The ram of a box lift pulls on the middle of a long 20 mm axle and must not wander along it. Design the piece that keeps it central, one on each side of the ram's eye; 10 a year.

Measured along the axle from its middle, the eye ends at 12 mm, and the flat inner face of a lift arm begins at 126 mm. The arm turns through 30 degrees against your part, slowly, once per box. Around the axle, the ram's body and the tray's floor both begin 22 mm from its centre.

The ram's pull goes straight into the axle. Your part sees only the side push of a ram standing about 1 degree askew: 90 N at the 5 kN stall. There may be damp, dust and fruit juice.

Only 90 N has to be carried along the axle, so this is a length of tube and nothing more. Aluminium tube, 25 mm outside with a 2 mm wall, is a stock size and does not rust in the damp. Its section is 145 mm², which puts the stress at 0.6 MPa.

The 21 mm bore slips over the 20 mm axle with 1 mm to spare. It needs no closer fit, because the spacer neither carries the axle nor turns under load. The 12.5 mm outer radius stays 9.5 mm clear of the ram's body.

Length is the one size that matters. Between eye and arm there are 114 mm; at 113.7 mm the spacer leaves 0.3 mm of play, so the arm turns freely and the ram stays central. It is sawn to length and tumbled to remove the burrs, which would otherwise scrape the arm.

CAD program (OpenSCAD, mm):

```openscad
// Ram spacer. The axle runs along z; z = 0 is the spacer's end by the ram's eye, not the middle of the axle.

$fn = 96;

inner_arm_y = 126;
ram_eye = 24;
ram_spacer = [21, 25];  // bore, outside

eps = 0.01;

module make_ring(bore, outside, length) {
    difference() {
        cylinder(d = outside, h = length);
        translate([0, 0, -eps])
            cylinder(d = bore, h = length + 2 * eps);
    }
}

make_ring(ram_spacer[0], ram_spacer[1], inner_arm_y - ram_eye / 2 - 0.3);
```
